A steel tube, 172 mm outside with a 2 mm wall, carries a robot's conveyor deck. Please design the flange at its lower end, 400 a year.

Datum: the tube's axis and the top of the pedestal. That pedestal is 4 mm steel with a 160 mm opening under the tube; the cables enter higher up, through the tube's side. Eight M8 × 12 screws come up through it on a 212 mm circle, the first at 22.5° from x. Two 5 mm dowels on the x axis, at ±106, fix the direction, and must agree with the dowels at the tube's upper end. The tube itself is drawn stock and not quite round.

On the pedestal, a fuse holder comes in to y = −115 between x = 18 and 102, and a board's standoff to y = +115 at x = 0.

The worst moment is 155 N m, from a parcel at one end of the deck and a blow on the stop button there. Take it as coming from any side.

The moment is modest: 4 × 155 / (8 × 0.212) = 366 N in the hardest-pulled screw. What sets the thickness is thread. An M8 × 12 screw has 8 mm left above the pedestal, so the plate is 8 mm and tapped right through.

Mild steel welds to the tube. I cut the plate by laser as a 240 mm disc, which leaves 10 mm outside the threads, and trim it to 224 mm across y. A full disc would run into the fuse holder and the standoff.

The 160 mm bore matches the pedestal's opening. Above it a register 173 mm across and 2 mm deep takes the tube with 1 mm of play, and the tube's wall rests on the ledge. The play is deliberate: the welding jig holds the plate by its reamed dowel holes, so the dowels set the direction and not the tube. Foot and tube are then coated together.

CAD program (OpenSCAD, mm):

```openscad
// Column foot.

$fn = 240;

COLUMN_D = 172;
DOWEL_D = 5;
FOOT_DOWEL = [106, 0];
FOOT_D = 240;
FOOT_W = 224;
FOOT_BORE = 160;
FOOT_T = 8;
FOOT_CIRCLE = 212;
REGISTER_D = COLUMN_D + 1;
REGISTER_DEPTH = 2;  // the tube's seat; the welding jig takes the plate by its dowel holes
eps = 0.01;

module ring(diameter, count, start = 0) {
    for (k = [0 : count - 1])
        rotate(start + 360 * k / count)
            translate([diameter / 2, 0])
                children();
}

// A point and its twin across the column.
module opposite(point) {
    for (p = [point, -point])
        translate(p)
            children();
}

module foot() {
    difference() {
        linear_extrude(FOOT_T)
            difference() {
                intersection() {
                    circle(d = FOOT_D);
                    square([FOOT_D + 2 * eps, FOOT_W], center = true);
                }
                circle(d = FOOT_BORE);
                ring(FOOT_CIRCLE, 8, 22.5)
                    circle(d = 8);
                opposite(FOOT_DOWEL)
                    circle(d = DOWEL_D);
            }
        translate([0, 0, FOOT_T - REGISTER_DEPTH])
            cylinder(d = REGISTER_D, h = REGISTER_DEPTH + eps);
    }
}

foot();
```
